Needed: the rear wall of a wooden cutlery drawer, 1200 a year. Heights are from the lower edge of the drawer's opening, depths from the inside of the drawer's front.

- Sides: inner faces 313.8 apart, from height 2 to 163. Each has an upright groove 7 deep, from depth 333.9 to 340.1, with 9.9 of wood behind it.
- Bottom: 6 thick, centred at height 13, its rear edge at depth 330.8.
- The inside must be 325 long.
- When the drawer is yanked open, its contents press on this wall with up to 100 N.
- The opening is 165 high.

The load pushes rearward, so the ends should bear on the wood behind the sides' grooves. Each end has a tongue 6 thick and 6.8 long, flush with the rear face. It presses on the 9.9 of side behind it, and the glue only keeps it there.

The wall is mahogany, 15 thick and 161 high, level with the sides. Bending is slight: 100 x 314 / 8 over a section of 161 x 15² / 6 gives 0.65 MPa.

A groove in the front face, 6 deep and 6.2 high, holds the bottom's rear edge. It is shallower than the 9 cut away in front of the tongues, so it leaves them whole. Over its tongues the piece is 327.4 long, 0.2 short of the groove's floor at each end.

The model, in FreeCAD:

```python
"""Drawer back. Its front face is y = 0, at depth 325, and y runs rearward; z = 0 is the lower edge of the drawer's opening."""

import FreeCAD as App
import Part
from FreeCAD import Vector

CASE_H = 920
FOOT = 28
RAIL_H = 62
BAY, DIVIDER_H, DRAWERS = 370, 36, 4
FIT = 0.2
PLY = 6
HOUSING_D = 6
DRAWER_GAP = 2
DRAWER_T = 15
BOTTOM_Z = 13
LOCK_TONGUE = 6
DADO_D = 7
SLIDE_T = 12.7
SLIDE_GIVE = 0.8  # the ball slide at each side of the drawer takes a side space of 12.7 +0.8/-0
SIDES = (-1, 1)
GROOVE_W = PLY + FIT
OPENING = CASE_H - FOOT - 2 * RAIL_H
PITCH = (OPENING + DIVIDER_H) / DRAWERS
SLIDE_ROOM = SLIDE_T + SLIDE_GIVE / 2
DRAWER_H = PITCH - DIVIDER_H
BOX_W = BAY - 2 * SLIDE_ROOM


def trench(size, *centres):
    """Grooves, housings and rebates: boxes taken away."""
    return [Part.makeBox(*size, Vector(*c) - Vector(*size) / 2) for c in centres]


back_w = BOX_W - 2 * (DRAWER_T - DADO_D + FIT)
back = Part.makeBox(back_w, DRAWER_T, DRAWER_H - 2 * DRAWER_GAP, Vector(-back_w / 2, 0, DRAWER_GAP))
back = back.cut(trench((2 * DRAWER_T, 2 * (DRAWER_T - LOCK_TONGUE), 2 * PITCH), *[(s * BOX_W / 2, 0, 0) for s in SIDES]))
back = back.cut(trench((BAY, 2 * HOUSING_D, GROOVE_W), (0, 0, BOTTOM_Z)))

result = back.removeSplitter()
Part.show(result)
```
